Three breakers stand one above the other in a meter cabinet. Behind them run straps that stay live when the breakers are off. This part carries the breakers' mounts and, with a barrier on its right, must enclose those straps.

Datum (mm): x from the breakers' middle, y back from the cabinet's face, z from its lower edge.

- Mounts rest on y = 77, each on two M5 screws at x = 0: z = 262 and 358, and the same 228.6 and 457.2 higher.
- Barrier face: x = 45.5.
- Cabinet back: y = 192.5, with M5 threads at x = -43, z = 255, 590 and 820.
- Live stabs, 3 thick and 22 high, come forward at x = ±12.7, z = 297.5, 526.1 and 754.7, from straps, as thick and as high, that enter through the barrier with their front faces at y = 83 and 108. Keep 12.7 of air to steel.
- Each mount has a wing there, 68 high, that reaches the barrier. The mount is put on 4 higher, then slides down into notches in its stabs.
- An earthed bar, 40 x 5, crosses on the back at z = 340.
- 3,000 a year.

One bent sheet can be bracket and duct at once. In 1.5 mm galvanised steel, a foot lies on the back, a web comes forward at x = -33, and a face at y = 77 runs to the barrier, where a 14 mm lip is spot welded. Flaps at z = 242 and 835 close the ends, but for slits of 4 mm or less along the face and the cabinet's back. The mounts cover the openings in the face, but for gaps of about 4 x 6 mm or less at the barrier.

Those openings follow from the air gap. The nearer stab's face is at x = -14.2, so each notch runs to x = -28 and leaves 13.8 mm. It is 54 mm high, which leaves at least 14 mm above and below the stab. At the barrier it widens to 76 mm for the mount's wing.

A notch in web and foot lets the earthed bar pass with 3 mm round it. The back screws get 7 mm holes, as the welded assembly scatters. The mounts' threads are extruded collars, since 1.5 mm of sheet alone holds too few turns. The blank is cut by laser, bent, and coated with the barrier.

The model, in CadQuery:

```python
"""Breaker rail. With the barrier on its right, to which its lips are spot welded, it makes a shut duct round the load straps, which stay live with the breakers off"""

import cadquery as cq

DEPTH = 194
SHEET = 1.5  # 16 gauge; inside bend radii are one thickness
BEND = 2 * SHEET  # outside radius
BACK_Y = DEPTH - SHEET
COLLAR = 1.4  # height of extruded, tapped holes: 3.6 turns of M5, which bear 1.9 kN
PLAY = 0.5  # between sheet pieces that pass each other
SEAM_LEFT = 210
SEAM_RIGHT = 411
METER_X = (SEAM_LEFT + SEAM_RIGHT) / 2
METER_PITCH = 228.6
METER_LOW = 314
METER_Z = [METER_LOW + k * METER_PITCH for k in range(3)]
GUTTER_IN = 6.5
COLUMN_HALF = (SEAM_RIGHT - SEAM_LEFT) / 2 - GUTTER_IN
BARRIER_HOLE = 7
NEUTRAL_GAP = 3  # round the earthed bar, where it passes through web and foot
BREAKER_X = 169.5
LOAD_STUD_Y = -16.5
BUS_W = 40
BUS_T = 5
BUS_N_Z = 340
STAB_NOTCH = 4
PASS_H = 50
MOUNT_Y = 68
MOUNT_H = 9
MOUNT_SCREW_Y = (44, -52)
MOUNT_WING = 68  # covers the load straps as far as the barrier
RACK_WEB, RACK_FOOT, RACK_SCREW, RACK_NOTCH, RACK_LIP, RACK_SCREW_Z = -33, -52, -43, -28, 14, (255, 590, 820)  # breaker rail, from BREAKER_X
RACK_EDGE = METER_X - COLUMN_HALF - SHEET - BREAKER_X
RACK_Z = (METER_Z[0] - 72, METER_Z[-1] + 64)


def bent(*points):
    """Section of bent sheet: one face follows the points, the metal lies to their left."""
    near = [cq.Vector(*p) for p in points]
    ways = [(b - a).normalized() for a, b in zip(near, near[1:])]
    lefts = [cq.Vector(-w.y, w.x) for w in ways]
    far = [p + (a + b) * (SHEET / (1 + a.dot(b))) for p, a, b in zip(near, [lefts[0], *lefts], [*lefts, lefts[-1]])]
    section = cq.Sketch().polygon([*near, *reversed(far), near[0]])
    for k, (a, b) in enumerate(zip(ways, ways[1:]), 1):
        outer, inner = (near[k], far[k]) if a.cross(b).z > 0 else (far[k], near[k])
        section = section.reset().vertices(cq.selectors.NearestToPointSelector(outer.toTuple())).fillet(BEND)
        section = section.reset().vertices(cq.selectors.NearestToPointSelector(inner.toTuple())).fillet(SHEET)
    return section.reset()


def facing_front(y):
    """Workplane in (x, z) at depth y; it extrudes towards -y."""
    return cq.Workplane("XZ", origin=(0, y, 0))


face, foot, relief = MOUNT_Y + MOUNT_H, BACK_Y - SHEET, BEND + 1
low, high = RACK_Z

rail = (
    cq.Workplane("XY", origin=(0, 0, low + relief))
    .placeSketch(bent((RACK_FOOT, foot), (RACK_WEB, foot), (RACK_WEB, face), (RACK_EDGE - SHEET, face), (RACK_EDGE - SHEET, face - RACK_LIP)))
    .extrude(high - low - 2 * relief)
)
ends = (
    facing_front(BACK_Y - relief)
    .placeSketch(bent((RACK_EDGE - PLAY, high), (RACK_WEB, high), (RACK_WEB, low), (RACK_EDGE - PLAY, low)))
    .extrude(BACK_Y - face - 2 * relief)
)
rail = rail.union(ends)

middles = [(RACK_EDGE, z + LOAD_STUD_Y + STAB_NOTCH / 2) for z in METER_Z]
passes = (
    facing_front(face + SHEET)
    .pushPoints(middles)
    .rect(2 * (RACK_EDGE - RACK_NOTCH), PASS_H + STAB_NOTCH)
    .extrude(SHEET + RACK_LIP)
)  # air round the straps
wings = (
    facing_front(face + SHEET)
    .pushPoints(middles)
    .rect(2 * relief, MOUNT_WING + 2 * STAB_NOTCH)
    .extrude(SHEET + RACK_LIP)
)  # room for the mount's wing
neutral_notch = (
    cq.Workplane("YZ", origin=(RACK_FOOT, 0, 0))
    .center(BACK_Y, BUS_N_Z)
    .rect(2 * (BUS_T + NEUTRAL_GAP), BUS_W + 2 * NEUTRAL_GAP)
    .extrude(RACK_EDGE - RACK_FOOT)
)
barrier_holes = (
    facing_front(BACK_Y)
    .pushPoints([(RACK_SCREW, z) for z in RACK_SCREW_Z])
    .circle(BARRIER_HOLE / 2)
    .extrude(SHEET)
)
rail = rail.cut(passes).cut(wings).cut(neutral_notch).cut(barrier_holes)

# Extruded, tapped holes: the screw enters at face, the collar stands on the far side of the sheet
mount_screws = [(0, z + y) for z in METER_Z for y in MOUNT_SCREW_Y]
collars = facing_front(face + SHEET + COLLAR).pushPoints(mount_screws).circle((5 + SHEET) / 2).extrude(COLLAR)
taps = facing_front(face + SHEET + COLLAR).pushPoints(mount_screws).circle(5 / 2).extrude(COLLAR + SHEET)
rail = rail.union(collars).cut(taps)

result = rail
```
